Four legs hold a hot vacuum chamber above the floor of its cabinet. All are the same part.

Heights are from the rail floor on which the leg stands, in mm.

- The rail is a channel 70.4 wide inside; the leg stands in it.
- The chamber's rib, 6 thick, takes an M6 bolt at height 179. The leg meets the rib's front face; the rib's lower edge is at 163.5.
- Insulation fills heights 113.5 to 163.5, with a slot 66 wide and 12 front to back for the leg.
- An M10 castor stem clamps the foot, 10 outboard of the leg's centreline. It stands 50 ahead of the rib's front face at the front legs and 30 ahead at the rear ones.
- Load: 330 N down.
- The rib runs 250 K hotter than the cabinet. The front and rear ribs, 304 apart, then spread by 1.3.
- Little heat may leak down.
- 1,200 a year.

The leg must be stiff below the insulation, but thin and narrow through it. I cut it from 3 mm 304 stainless, a poor conductor for a metal, and fold the foot and two sides.

Up to 113.5 mm it is a channel 70 mm wide with 22 mm sides. Above that only a flat tab goes on, tapering from 54 to 26 mm through the insulation. With 0.018 W/(mm·K) and a logarithmic mean width of 38 mm, it leaks at most 0.018 × 38 × 3 × 250 / 50 = 10 W. At the full 70 mm it would be 19 W.

The tab bends across its 3 mm thickness as the ribs spread, about 0.65 mm at each leg. The load alone compresses it by 330 / (26 × 3) = 4 MPa; the stress from bending is to be tested.

The foot reaches 66 mm forward, under the castor's nut. Its four 11 mm holes lie 30 and 50 mm ahead, on both sides of the centreline, so one part fits all four corners.

CAD program (build123d, mm):

```python
"""Chamber leg."""

from build123d import *

AXIS_Z = 352
BASE_T = 2
LEG_T = 3
FLANGE = 22
M6_CLEAR = 6.6
M10_CLEAR = 11
BORE = 305
WALL = 6
SHELL = BORE + 2 * WALL
RING = SHELL + 50
LEG_Y, LEG_W, LEG_D, TAB_W, TAB_TIP, STEM_X, STEM_Y = 168, 70, 66, 54, 26, (-50, -30), 10
LAGGING = 50


def rear(x, y=0, z=0):
    """A place that faces the back, with its own y upward."""
    return Plane((x, y, z), (0, 1, 0), (1, 0, 0)).location


def folded(t, *corners, radius=None):
    """Section of folded sheet, which lies to the left of a line through the corners; inside radius t unless given."""
    radius = radius or t
    with BuildSketch() as section:
        with BuildLine():
            Polyline(*corners)
            offset(amount=t, side=Side.LEFT, kind=Kind.INTERSECTION)
        make_face()
        for before, corner, after in zip(corners, map(Vector, corners[1:]), corners[2:]):
            left = (corner - before).cross(Vector(after) - corner).Z > 0
            near, far = section.vertices().sort_by_distance(corner)[:2]
            fillet(near, radius + t if left else radius)
            fillet(section.vertices().sort_by_distance(far)[0], radius if left else radius + t)
    return section.sketch


def channel(t, width, depth, lip=0):
    """A U section that stands on the origin, with lips turned inward if wanted."""
    half = [(width / 2, 0), (width / 2, depth)] + [(width / 2 - lip, depth)] * bool(lip)
    return folded(t, *[(-x, y) for x, y in reversed(half)], *half)


axis = AXIS_Z - BASE_T - LEG_T
shoulder, eye = axis - RING / 2 - LAGGING, axis - LEG_Y
with BuildPart() as p:
    with BuildSketch(Plane((0, 0, 2 * LEG_T), (0, 1, 0))):
        add(channel(LEG_T, LEG_W, FLANGE))
    extrude(amount=shoulder - 2 * LEG_T)
    with BuildSketch(Plane.XZ):
        add(folded(LEG_T, (-LEG_D, 0), (0, 0), (0, shoulder)))
    extrude(amount=LEG_W / 2 - 2 * LEG_T, both=True)
    with BuildSketch(Plane.YZ):
        edge = [(TAB_W / 2, shoulder), (TAB_TIP / 2, shoulder + LAGGING), (TAB_TIP / 2, eye + 10)]
        Polygon(*edge, *[(-y, z) for y, z in reversed(edge)], align=None)
    extrude(amount=-LEG_T)
    with Locations(rear(0, 0, eye)):
        Hole(M6_CLEAR / 2, 5)
    with Locations([(x, y) for x in STEM_X for y in (-STEM_Y, STEM_Y)]):  # the castor takes the outermost one
        Hole(M10_CLEAR / 2, 5)

result = p.part
```
